- Gives the balancer somewhere to add putty at each end of a motor's rotor.
- Shaft: knurled seat, 30.05 mm across. The ring is pressed on from the rear and must stay put at 6,000 rpm.
- Front place: exactly 4 mm long, between a 33 mm shaft collar and the rotor core. The rear place lies against the core's other end.
- Core: 54.3 mm across, with eight 4 mm holes on radius 20.5. Magnets begin at radius 27.2 and must not lose flux through the ring.
- The stator's bore round it is 63 mm.
- Two per motor, 10,000 a year.

Steel beside the magnets' ends would draw off some of their flux, so the ring is aluminium, 6061-T6. It is turned and parted from tube, which wastes little metal in the bore.

The thickness is 4 mm, as the front place asks, and the rear ring is the same part. The outside is 53 mm, just inside the core's edge, so the ring stays clear of the magnets.

Eight 4 mm holes match the core's, so putty can fill a pocket deeper than the ring. Because the holes lie within the ring, speed presses the putty against metal and cannot throw it off.

The bore is 30 mm and bites on the knurl. It has a 0.5 mm chamfer at both ends, so the ring starts straight either way round.

CAD program (CadQuery, mm):

```python
"""Balance ring. Balancing putty goes into its holes."""

import cadquery as cq

LEAD_IN = 0.5
POLES = 8
CORE_BORE = 30
CORE_HOLE_D = 4
CORE_HOLE_R = 20.5
RING_D, RING_T = 53, 4


ring = (
    cq.Workplane("XY")
    .circle(RING_D / 2)
    .circle(CORE_BORE / 2)
    .extrude(RING_T)
    .edges("%CIRCLE")
    .edges(cq.selectors.RadiusNthSelector(0))
    .chamfer(LEAD_IN)
    .faces(">Z")
    .workplane(origin=(0, 0, RING_T))
    .polarArray(CORE_HOLE_R, 0, 360, POLES)
    .hole(CORE_HOLE_D)
)

result = ring
```
